The moving hammer of an air-driven marking tool; 600 a year, each making up to 210 strokes a second.
- Datum: its crown at rest. Heights are up, depths down.
- It runs in a 16.25 mm brass bore with air at 0.6 MPa above. It travels 11 mm down, and the air is released after 2 mm.
- At rest it must close a rubber ring, 7 mm bore and 2 mm cord, centred 3.15 high. The ring sits behind a 9 mm opening, whose edge has a 0.5 mm chamfer, in a face 1 mm above the crown. Above the ring there is a 7.5 mm recess up to 5.5 high.
- A spring, 9.8 mm inside and 12 outside, pushes up under the head from 38 deep: 7 N at rest, 23 N at full travel. It is 32 mm long when fitted.
- A rubber washer at 38 deep must stop it after 11 mm.
- It carries a carbide pin, 3 x 60 mm, with a 0.3 mm chamfer at its upper end and its tip 69.5 deep.

Wear and repeated blows call for a tough steel with a hard running surface: 42CrMo4, turned with grinding stock on the head. The pin is brazed in next, because brazing at some 700 °C would soften a hardened head only 3.5 mm away. The head's running surface is then induction hardened, in a short heat that doesn't melt the joint, and ground to 16.21 mm. The head is 6 mm long, so it ends where the 32 mm spring begins.

A boss on the crown closes the ring. Its side is a 20 degree cone from 8.4 down to a 6.5 mm tip. The tip is smaller than the ring's bore and its edges are rounded to 0.5, so it enters without shaving the rubber. The cone presses in by about 0.1 mm. The boss is 4 mm high; on a rebound the crown meets the face after 1 mm, with 0.5 mm still free above the tip.

The 8 mm shank passes inside the spring and ends 27 deep, which leaves exactly 11 mm to the washer. The pin sits 17.5 mm deep in it, in a 3.05 mm hole for brazing. The narrower end of the hole, 2.85 mm, doesn't stop the pin at the right height: the chamfer brings the pin's end down to 2.4 mm, so it goes in 0.2 mm too far. The brazing fixture must hold the tip 69.5 mm below the crown.

CAD program (FreeCAD, mm):

```python
"""Piston. Origin on its crown; the cone of the boss shuts the seat ring."""

import FreeCAD as App
import Part
from FreeCAD import Vector
from math import radians, tan

SHEET = 3
DECK_Z = 187
GUIDE_H = 24
SPACER_T = 5
UNDER_DECK = DECK_Z - SHEET
X_BLOCK_Z = UNDER_DECK - GUIDE_H
CARRIAGE_Z = X_BLOCK_Z - 2 * SHEET - SPACER_T
Y_BLOCK_Z = CARRIAGE_Z - GUIDE_H
HOLDER_Z = Y_BLOCK_Z - SHEET
BORE_D = 16.25
SPRING_SEAT = 84
GUIDE_D = 3.05
PISTON_TOP, PISTON_D, PISTON_H, SHANK_D, STROKE = 46, BORE_D - 0.04, 6, 8, 11
BOSS_D, BOSS_TIP_D, BOSS_H, BOSS_ANGLE, BOSS_ROUND = 8.4, 6.5, 4, 20, 0.5  # an ISO 3601-2 lead-in, whose tip passes the seat ring's bore; the spring presses the cone 0.1 into the ring
BOSS_CONE = (BOSS_D - BOSS_TIP_D) / 2 / tan(radians(BOSS_ANGLE))
PIN_L = 60
PIN_HOLE = GUIDE_D
PIN_CORE = 2.85
SOLDER_ROOM = 1
TIP_GAP = 6.5
SHANK_END = SPRING_SEAT - STROKE
PIN_TOP = HOLDER_Z - TIP_GAP - PIN_L
LEAD_IN = 0.5
EDGE = 0.3


def half_section(*points):
    """Radius and height of a turned piece."""
    corners = [Vector(r, 0, z) for r, z in points]
    return Part.Face(Part.makePolygon(corners + corners[:1]))


boss, head, shank, end, hole = BOSS_D / 2, PISTON_D / 2, SHANK_D / 2, PISTON_TOP - SHANK_END, PISTON_TOP - PIN_TOP
profile = half_section((0, BOSS_H), (BOSS_TIP_D / 2, BOSS_H), (boss, BOSS_H - BOSS_CONE), (boss, LEAD_IN), (boss + LEAD_IN, 0),
                       (head - LEAD_IN, 0), (head, -LEAD_IN), (head, LEAD_IN - PISTON_H), (head - LEAD_IN, -PISTON_H), (shank + LEAD_IN, -PISTON_H), (shank, -PISTON_H - LEAD_IN),
                       (shank, end + EDGE), (shank - EDGE, end), (PIN_HOLE / 2, end), (PIN_HOLE / 2, hole), (PIN_CORE / 2, hole),
                       (PIN_CORE / 2, hole + SOLDER_ROOM), (0, hole + SOLDER_ROOM))
piston = profile.revolve(Vector(0, 0, 0), Vector(0, 0, 1), 360)
cone_edges = [e for e in piston.Edges
              if isinstance(e.Curve, Part.Circle) and e.CenterOfMass.z > BOSS_H - BOSS_CONE - 0.01]
piston = piston.makeFillet(BOSS_ROUND, cone_edges)

result = piston
Part.show(result)
```
